People will pick up this 1.3 kg sander by its mains cord and jerk it, and none of that may reach the wires inside. The cord is 8 mm thick and its centre line lies in the housing's seam plane; 3.3 mm below that plane it rests on a 2 mm wide saddle, and on either side, 16 mm apart, stand two bosses that end at the seam plane and are cored for 2.9 mm tapping screws. Design the part that holds the cord down there, close to live wires, for 100,000 sanders a year.

The cord has to be gripped by the same amount every time, whatever the screwdriver does. So the clamp is a bridge on two feet: the feet stop on the bosses and hold the bar's underside 3.3 mm above the seam plane. With the saddle 3.3 mm below, the 8 mm cord is closed to 6.6 mm.

The bar is 23 x 7 mm and 2.5 mm thick. Its feet are 6.4 mm across at the bar, which leaves 9.6 mm between them for the cord to spread as it flattens. Holes of 3.2 mm clear the screws. I mould it in flame-retardant PA6-GF30, since it sits beside live wires; the feet and holes are drafted for a plain two-part mould. A thinner cord would be gripped less, so the grip needs a pull test with the cord as delivered.

CAD program (FreeCAD, mm):

```python
"""Cord clamp."""

import math
import FreeCAD as App
import Part
from FreeCAD import Vector

DRAFT = 0.6  # degrees, on the screw holes; the feet have 1
CLAMP_PITCH = 16
CLAMP_GAP = 3.3
CLAMP_T = 2.5


def tan(degrees):
    return math.tan(math.radians(degrees))


def rod(d, z0, z1, draft, at=(0, 0)):
    """A round of diameter d at z0, which narrows toward z1 by the draft."""
    height = abs(z1 - z0)
    return Part.makeCone(
        d / 2,
        d / 2 - height * tan(draft),
        height,
        Vector(*at, z0),
        Vector(0, 0, z1 - z0),
    )


# A bridge on two feet that squeezes the cord against its saddle
x, r = CLAMP_PITCH / 2, 7 / 2
a = Vector(-x, -r, CLAMP_GAP)
b = Vector(x, -r, CLAMP_GAP)
c = Vector(x, r, CLAMP_GAP)
d = Vector(-x, r, CLAMP_GAP)
outline = Part.Wire(
    [
        Part.LineSegment(a, b).toShape(),
        Part.Arc(b, Vector(x + r, 0, CLAMP_GAP), c).toShape(),
        Part.LineSegment(c, d).toShape(),
        Part.Arc(d, Vector(-x - r, 0, CLAMP_GAP), a).toShape(),
    ]
)
part = Part.Face(outline).extrude(Vector(0, 0, CLAMP_T))
for x in (-CLAMP_PITCH / 2, CLAMP_PITCH / 2):
    part = part.fuse(rod(6.4, CLAMP_GAP, 0, 1, (x, 0)))
    part = part.cut(rod(3.2, 0, CLAMP_GAP + CLAMP_T, -DRAFT, (x, 0)))

result = part.removeSplitter()
Part.show(result)
```
